A stepper motor's rear end needs a cover that holds the shaft's second bearing and lets the leads out. Take the outer face as zero and z toward the stator, whose flat end is at 16.5 mm, 86 mm square with corners notched 14 mm, and whose bore is 52.2 mm. The 35 x 11 bearing lies from 6 to 17 mm, must slide 0.5 mm each way, and has a spring and shim 2.3 mm high behind it; it carries 90 N across. The shaft's 14 mm end runs on through the cover and stands 15 mm out of its outer face. Four M4 tie screws arrive from the stator at x 24.5, y 38 and its quarter turns, end at 4.2 mm and pull 2,500 N each. An encoder needs four M3 threads on a 46 mm circle. On the +y side a 14.2 mm wide board tab reaches 40.8 mm from the axis, and two M3 screws at x ±12, z 10.5 hold a cable hood. Coil ends fill an octagon 75.8 mm across flats. Air gap 0.1 mm; 20,000 a year.

Casting in A380 gives the octagonal coil room, the notch for the leads and the cored screw holes in one shot. The lathe then cuts the stator face, the 52.18 mm spigot and the bearing seat in one chucking, because any offset between them comes out of the 0.1 mm air gap.

The seat is bored to 35.02 mm so that the outer ring slides. Its floor is at 3.7 mm, which leaves exactly 2.3 mm for spring and shim.

Each tie screw first passes 5 mm of plain hole, then holds in 7.3 mm of thread. Over that cylinder 2,500 N is 2,500 / (π × 4 × 7.3) = 27 MPa, modest for this alloy. The lead notch is 16.2 mm wide at the cast rim and open toward the stator, so the die needs no slide and the board's tab drops straight in. Its walls lean 3 degrees where the die halves shut on each other. The hood's threads are square to the drafted flat.

The part in FreeCAD (millimetres):

```python
"""Rear cap."""

import math
import FreeCAD as App
import Part
from FreeCAD import Vector

FRAME = 86
FRONT_LENGTH = 17.5
SHEET = 0.5
STATOR_SHEETS = 128  # the die gauges the strip and parts the pack at 64 +-0.25
STACK = STATOR_SHEETS * SHEET
REAR_LENGTH = 16.5
STACK_END = FRONT_LENGTH + STACK
BODY = STACK_END + REAR_LENGTH
FLUTE = 14  # depth of the corner flutes that clear the mounting bolts
FLUTE_R = 5
LOBE_R = 4
FLANGE = 10
TIE_SIDE = 24.5
TIE_OUT = 38
TIE_D = 4
TIE_HOLE = 4.5
TIE_LEAD = 5  # plain hole ahead of the rear cap's thread
STOCK = 0.5  # on faces that are turned
REAR_DRAFT = 1.5
CORE_DRAFT = 2
SHUT_DRAFT = 3  # of openings in a wall, at whose edges the halves of a die or mould shut on each other
EDGE_R = 1.2
CAP_FLOOR = 3
ROOM = 38.8  # from the axis to the eight walls round the coil ends
ROOM_R = 2
FLOOR_R = 1
SPIGOT_HIGH = 1.5
SPIGOT_RELIEF = 0.25
SPIGOT_PLAY = 0.02  # a locating fit in the honed bore
SEAT_PLAY = 0.02  # near the top of H7, so that the outer rings slide
BOSS_POCKET_AT = 22.2
BOSS_POCKET_W = 4.2
BOSS_POCKET_ARC = 64
BOSS_POCKET_FLOOR = 5.5
CORED_D = 4.8  # lightening holes in the lobes without a screw
CORED_DEPTH = 14
TIE_CORE_D = 4
TAP_CORE_D = 3
TAP_CORE_DEPTH = 7
SEAT_RELIEF_D = 28  # keeps the seat's floor off the inner ring
SEAT_RELIEF = 0.6
SHAFT_HOLE = 15
LEAD_IN = 0.4
NOTCH_W, NOTCH_IN = 16.2, 36.5  # for the board's tab and the loops of the leads
NOTCH_DEPTH = 14.4
ENCODER_PCD = 46  # M3 holes for an encoder of the HEDS pattern
ENCODER_THREAD = 5
ENCODER_DEPTH = 7
M3_CORE = 2.5
POLES = 8
BORE = 52.2
ROTOR_CLEAR = 0.5  # to the front spigot; it leaves 2 to the rear one
ROTOR_START = FRONT_LENGTH + SPIGOT_HIGH + ROTOR_CLEAR
BEARING_OD = 35
BEARING_W = 11
COLLAR_W = 3
BEARING_SPAN = 64.5  # from shoulder to shoulder
FRONT_SHOULDER = ROTOR_START - COLLAR_W
REAR_BEARING = FRONT_SHOULDER + BEARING_SPAN
WAVE_HIGH = 2
SHIM_T = 0.3  # keeps the spring's crests off the aluminium
REAR_SEAT = BODY - (REAR_BEARING + BEARING_W + WAVE_HIGH + SHIM_T)
HOOD_AT = 87.5
HOOD_SCREW_Y = 12
HOOD_SCREW_D = 3
HOOD_SCREW_LENGTH = 6


def tan(degrees):
    return math.tan(math.radians(degrees))


def turned(point, degrees):
    c, s = math.cos(math.radians(degrees)), math.sin(math.radians(degrees))
    return (point[0] * c - point[1] * s, point[0] * s + point[1] * c)


def pinwheel(x, y):
    return [turned((x, y), 90 * k) for k in range(4)]


def edges_at(shape, z):
    """The edges that lie at height z."""
    return [e for e in shape.Edges if abs(e.CenterOfMass.z - z) < 1e-3]


def rounded(corners, z):
    """A closed wire at height z through corners given as (x, y, radius)."""
    points = [Vector(x, y, z) for x, y, r in corners]
    arcs = []
    for i, (x, y, r) in enumerate(corners):
        p = points[i]
        u = (points[i - 1] - p).normalize()
        v = (points[(i + 1) % len(points)] - p).normalize()
        half = u.getAngle(v) / 2
        reach = r / math.tan(half)
        middle = p + (u + v).normalize() * (r / math.sin(half) - r)
        arcs.append((p + u * reach, middle, p + v * reach))
    edges = []
    for i, (start, middle, end) in enumerate(arcs):
        edges.append(Part.Arc(start, middle, end).toShape())
        edges.append(Part.LineSegment(end, arcs[(i + 1) % len(arcs)][0]).toShape())
    return Part.Wire(edges)


def octagon(half, radius, z):
    corner = (half / math.cos(math.pi / POLES), 0)
    return rounded([(*turned(corner, (k + 0.5) * 360 / POLES), radius) for k in range(POLES)], z)


def body_outline(z, inset):
    """The square with fluted corners that the stack and both caps share, drawn in by the draft."""
    out, flute = FRAME / 2 - inset, FRAME / 2 - FLUTE - inset
    corners = []
    for k in range(4):
        corners.append((*turned((out, flute), 90 * k), LOBE_R - inset))
        corners.append((*turned((flute, flute), 90 * k), FLUTE_R + inset))
        corners.append((*turned((flute, out), 90 * k), LOBE_R - inset))
    return rounded(corners, z)


def arc_slot(half_width, z):
    """The outline of a pocket in the boss."""
    first, last = 45 - BOSS_POCKET_ARC / 2, 45 + BOSS_POCKET_ARC / 2
    inner, outer = BOSS_POCKET_AT - half_width, BOSS_POCKET_AT + half_width

    def at(radius, degrees, along=0):
        return Vector(*turned((radius, along), degrees), z)

    return Part.Wire([
        Part.Arc(at(outer, first), at(outer, 45), at(outer, last)).toShape(),
        Part.Arc(at(outer, last), at(BOSS_POCKET_AT, last, half_width), at(inner, last)).toShape(),
        Part.Arc(at(inner, last), at(inner, 45), at(inner, first)).toShape(),
        Part.Arc(at(inner, first), at(BOSS_POCKET_AT, first, -half_width), at(outer, first)).toShape()])


FRONT_TIES = pinwheel(-TIE_SIDE, TIE_OUT)
REAR_TIES = pinwheel(TIE_SIDE, TIE_OUT)
ENCODER_HOLES = pinwheel(ENCODER_PCD / 2, 0)
SPIGOT_D = BORE - SPIGOT_PLAY
SEAT_D = BEARING_OD + SEAT_PLAY
BOSS_D = BORE + 2 * STOCK
REAR_FLAT = FRAME / 2 - (HOOD_AT - STACK_END) * tan(REAR_DRAFT)  # the rear cap's flat, at the hood screws


def through_pin(d, start, end):
    """A tapered pin of the die that meets the other half."""
    length = abs(end - start)
    return Part.makeCone(d / 2, d / 2 - length * tan(CORE_DRAFT), length, Vector(0, 0, start), Vector(0, 0, end - start))


def core_pin(d, top, depth):
    """A tapered pin of the die that reaches down from top to a blind, rounded end."""
    pin = Part.makeCone(d / 2 - depth * tan(CORE_DRAFT), d / 2, depth, Vector(0, 0, top - depth))
    return pin.makeFillet(FLOOR_R, edges_at(pin, top - depth))


def cap_hollows(length, seat, free_lobes):
    """What the die's inner half forms in either cap: coil room, bearing pocket, pockets in the boss, holes in the lobes."""
    rim, top = length + STOCK, length + SPIGOT_HIGH + STOCK
    inset = (rim - CAP_FLOOR) * tan(CORE_DRAFT)
    room = Part.makeLoft([octagon(ROOM - inset, ROOM_R - inset, CAP_FLOOR), octagon(ROOM, ROOM_R, rim)], True, True)
    room = room.cut(Part.makeCone(BOSS_D / 2 + top * tan(CORE_DRAFT), BOSS_D / 2, top))
    room = room.makeFillet(FLOOR_R, edges_at(room, CAP_FLOOR))
    inset = (top - BOSS_POCKET_FLOOR) * tan(CORE_DRAFT)
    pocket = Part.makeLoft([arc_slot(BOSS_POCKET_W / 2 - inset, BOSS_POCKET_FLOOR), arc_slot(BOSS_POCKET_W / 2, top)], True, True)
    pocket = pocket.makeFillet(FLOOR_R, edges_at(pocket, BOSS_POCKET_FLOOR))
    return [room, core_pin(BEARING_OD - STOCK, top, top - seat - STOCK),
            *[pocket.rotated(Vector(0, 0, 0), Vector(0, 0, 1), 90 * k) for k in range(4)],
            *[core_pin(CORED_D, rim, CORED_DEPTH).translated(Vector(x, y, 0)) for x, y in free_lobes]]


def cap_boss(length):
    """The part of the bearing boss that stands above the rim and becomes the spigot."""
    high = SPIGOT_HIGH
    return Part.makeCone(BOSS_D / 2 + high * tan(CORE_DRAFT), BOSS_D / 2, high, Vector(0, 0, length + STOCK))


def cap_turning(length, seat):
    """What the lathe takes off the stack side in one chucking: rim, spigot, the 35 H7 seat of the 6202, shaft hole."""
    top, spigot, bore = length + SPIGOT_HIGH, SPIGOT_D / 2, SEAT_D / 2
    clear = BOSS_D / 2 + 1
    profile = [
        (0, -FLANGE), (SHAFT_HOLE / 2, -FLANGE), (SHAFT_HOLE / 2, seat - SEAT_RELIEF), (SEAT_RELIEF_D / 2, seat - SEAT_RELIEF),
        (SEAT_RELIEF_D / 2, seat), (bore, seat), (bore, top - LEAD_IN), (bore + LEAD_IN, top), (spigot - LEAD_IN, top),
        (spigot, top - LEAD_IN), (spigot, length - SPIGOT_RELIEF), (clear, length - SPIGOT_RELIEF), (clear, length),
        (FRAME, length), (FRAME, top + 2 * STOCK), (0, top + 2 * STOCK)]
    wire = Part.makePolygon([Vector(r, 0, z) for r, z in profile + profile[:1]])
    return Part.Face(wire).revolve(Vector(0, 0, 0), Vector(0, 0, 1), 360)


def lead_notch():
    """The way out for the leads, in the rear cap's upper wall and open to the stack."""
    floor, rim = REAR_LENGTH - NOTCH_DEPTH, REAR_LENGTH + STOCK

    def outline(z):
        inset = (rim - z) * tan(SHUT_DRAFT)
        x, near, far = NOTCH_W / 2 - inset, NOTCH_IN + inset, FRAME - NOTCH_IN - inset
        return Part.makePolygon([Vector(-x, near, z), Vector(x, near, z), Vector(x, far, z), Vector(-x, far, z), Vector(-x, near, z)])

    notch = Part.makeLoft([outline(floor), outline(rim)], True, True)
    sides = [e for e in edges_at(notch, floor) if abs(e.CenterOfMass.x) > 1]
    return notch.makeFillet(FLOOR_R, sides)


def rear_hollows():
    """What the die's inner half forms in the rear cap."""
    lead = through_pin(TIE_CORE_D, REAR_LENGTH + STOCK, REAR_LENGTH - TIE_LEAD).fuse(through_pin(TAP_CORE_D, REAR_LENGTH - TIE_LEAD, TAP_CORE_DEPTH))
    return [*cap_hollows(REAR_LENGTH, REAR_SEAT, FRONT_TIES), lead_notch(), *[lead.translated(Vector(x, y, 0)) for x, y in REAR_TIES]]


def rear_casting():
    rim = REAR_LENGTH + STOCK
    hollows = rear_hollows() + [through_pin(TAP_CORE_D, 0, TAP_CORE_DEPTH).translated(Vector(x, y, 0)) for x, y in REAR_TIES]
    cap = Part.makeLoft([body_outline(0, REAR_LENGTH * tan(REAR_DRAFT)), body_outline(rim, -STOCK * tan(REAR_DRAFT))], True, True)
    cap = cap.makeFillet(EDGE_R, edges_at(cap, 0))
    cap = cap.fuse(cap_boss(REAR_LENGTH)).removeSplitter()
    for hollow in hollows:
        cap = cap.cut(hollow)
    return cap


def hood_screws():
    """The hood's screw holes in the rear cap, square to its drafted flat."""
    out = Vector(0, 1, -tan(REAR_DRAFT)).normalize()
    return [Part.makeCylinder(HOOD_SCREW_D / 2, 2 * HOOD_SCREW_LENGTH, Vector(x, REAR_FLAT, BODY - HOOD_AT) - out * HOOD_SCREW_LENGTH, out)
            for x in (-HOOD_SCREW_Y, HOOD_SCREW_Y)]


casting, inside = rear_casting(), cap_turning(REAR_LENGTH, REAR_SEAT)
cap = casting.cut(inside)
holes = []
for x, y in REAR_TIES:
    holes.append(Part.makeCylinder(TIE_D / 2, REAR_LENGTH, Vector(x, y, 0)))
    holes.append(Part.makeCylinder(TIE_HOLE / 2, TIE_LEAD, Vector(x, y, REAR_LENGTH - TIE_LEAD)))
for x, y in ENCODER_HOLES:
    holes.append(Part.makeCylinder(HOOD_SCREW_D / 2, ENCODER_THREAD, Vector(x, y, 0)))
    holes.append(Part.makeCylinder(M3_CORE / 2, ENCODER_DEPTH, Vector(x, y, 0)))
holes += hood_screws()
for hole in holes:
    cap = cap.cut(hole)

result = cap.removeSplitter()
Part.show(result)
```
